Under a drone's lower frame plate, this part joins an 18 mm glass-epoxy leg to the bolts that clamp an arm. Measure from the drone's centre outward along the arm, on the plate's underside. Four M4 bolts come down 79 and 125 mm out, 25.5 to each side of the arm's line, and end here, reaching 8.2 mm below the plate. Two 3 mm dowels on that line, also at 79 and 125, locate part, plate and the clamps above. The leg's axis meets the underside 99.7 mm out and 16.7 to the right, seen looking outward. It runs down leaning 21 degrees outward and 9 to the right, and the leg ends 6 mm short of the plate. A 3 g landing puts 216 N on the foot, 188 mm sideways from a point 36 mm below the plate. Spray and rinsing water reach it. We need 120 a year.

The leg enters at a compound angle and brings 216 × 188 = 41 N m with it, so I mill the socket from a block of 6061 and bore the leg's seat on an angle plate.

A plate 58 × 74 mm and 8 thick spreads the load to the four bolts, which end in threads through it. The dowels are pressed in on the arm's line. On the side away from the leg a notch 32 mm wide takes out weight and leaves a finger for each of the two bolts there.

A slanted lug reaches 36 mm below the frame and holds about 33 mm of the leg in a bore of 18.1, with room for glue. A 3 mm cross pin sets the leg's angle. From 15 mm down the leg the lug is thinned to a round sleeve 21 mm across. Even if that sleeve took the whole moment alone, 41 N m over 407 mm³ would be 100 MPa, well below 6061's yield.

CAD program (build123d, mm):

```python
"""Leg socket A.

The origin is the drone's centre at the height of the arm's axis, so the plate's underside lies at z = -28.
x runs outward along the arm, y to the left as one looks outward, and z up.
"""

import math
from build123d import *

HANG = (Align.CENTER, Align.CENTER, Align.MAX)
SIDES = (-1, 1)
PITCH = {3: 0.5, 4: 0.7, 5: 0.8}
ARM_Z = 535
ARM_ANGLES = (225, 315, 45, 135)
PLATE_T, PLATE_GAP = 3, 50
PLATE_LOW = ARM_Z - PLATE_GAP / 2 - PLATE_T
CLAMP_RS = (79, 125)
CLAMP_W = 62
CLAMP_BOLT = 25.5
DOWEL_D = 3
SKID_Y = 270
SPLAY = 21
LEAN = 8.5
PAD_D = 36
LEG_D = 18
LEG_X = 137
LEG_TO = 523.5
TEE_PIN = 3
SOCKET_T, SOCKET_H, SOCKET_LUG, SOCKET_D, SOCKET_SHOULDER, SOCKET_PIN = 8, 36, 22, 21, 15, 20  # the last two down the leg from its top


def spot(place, *at):
    return (place * Pos(*at)).position


def way(place, *direction):
    return spot(place, *direction) - place.position


ARMS = [Pos(0, 0, ARM_Z) * Rot(0, 0, angle) for angle in ARM_ANGLES]
LADDERS = [Rot(0, 0, turn) * Pos(0, -SKID_Y, PAD_D / 2) * Rot(-SPLAY, 0, 0) for turn in (0, 180)]
HALF_LADDERS = [ladder * Rot(0, 0, turn) for ladder in LADDERS for turn in (0, 180)]
LEG_PLACE = Pos(LEG_X, 0, 0) * Rot(0, -LEAN, 0)
LEGS = [half * LEG_PLACE for half in HALF_LADDERS]


def each(frames, places):
    return [frame * place for frame in frames for place in places]


CLAMP_BOLTS = [Pos(r, side * CLAMP_BOLT) for r in CLAMP_RS for side in SIDES]
DOWELS = [Pos(r, 0) for r in CLAMP_RS]
SOCKET_TOP = PLATE_LOW - ARM_Z


def socket_leg(hand):
    """The leg as its arm's socket sees it; hand 0 serves the near rear and far front arms, 1 the others."""
    return ARMS[1 - hand].inverse() * LEGS[hand] * Pos(0, 0, LEG_TO)


def socket_plan(hand):
    """A leg socket's plate, and the lug that follows the leg's slant."""
    leg = socket_leg(hand)
    down = way(leg, 0, 0, -1)
    mouth, root = (leg.position + down * ((z - leg.position.Z) / down.Z) for z in (SOCKET_TOP - SOCKET_H, SOCKET_TOP - SOCKET_T))
    with BuildSketch() as plate, Locations((sum(CLAMP_RS) / 2, 0)):
        RectangleRounded(CLAMP_RS[1] - CLAMP_RS[0] + 12, CLAMP_W + 12, 6)
        with Locations((0, -math.copysign(25, mouth.Y))):
            RectangleRounded(32, 50, 8, mode=Mode.SUBTRACT)
    with BuildSketch() as lug:
        SlotCenterPoint(((mouth.X + root.X) / 2, (mouth.Y + root.Y) / 2), (mouth.X, mouth.Y), SOCKET_LUG)
    return plate.sketch, lug.sketch


hand = 0

leg = socket_leg(hand)
with BuildPart() as piece:
    for outline, height in zip(socket_plan(hand), (SOCKET_T, SOCKET_H)):
        extrude(Pos(0, 0, SOCKET_TOP) * outline, amount=height, dir=(0, 0, -1))
    with BuildSketch(Plane(leg).offset(-SOCKET_SHOULDER)):  # leaves a round sleeve
        Circle(SOCKET_LUG)
        Circle(SOCKET_D / 2, mode=Mode.SUBTRACT)
    extrude(amount=-SOCKET_H, mode=Mode.SUBTRACT)
    with Locations(leg):
        Cylinder(LEG_D / 2 + 0.05, 2 * SOCKET_H, align=HANG, mode=Mode.SUBTRACT)
        with Locations((0, 0, -SOCKET_PIN)):
            Cylinder(TEE_PIN / 2, SOCKET_D + 1, rotation=(0, 90, 0), mode=Mode.SUBTRACT)
    with Locations(*each([Pos(0, 0, SOCKET_TOP)], CLAMP_BOLTS)):
        Cylinder(2, SOCKET_T + 2.2 * PITCH[4], align=HANG, mode=Mode.SUBTRACT)  # M4
        Cylinder(2 - PITCH[4] / 2, SOCKET_T + 4 * PITCH[4], align=HANG, mode=Mode.SUBTRACT)
    with Locations(*each([Pos(0, 0, SOCKET_TOP)], DOWELS)):
        Cylinder(DOWEL_D / 2 - 0.01, SOCKET_T, align=HANG, mode=Mode.SUBTRACT)

result = piece.part
```
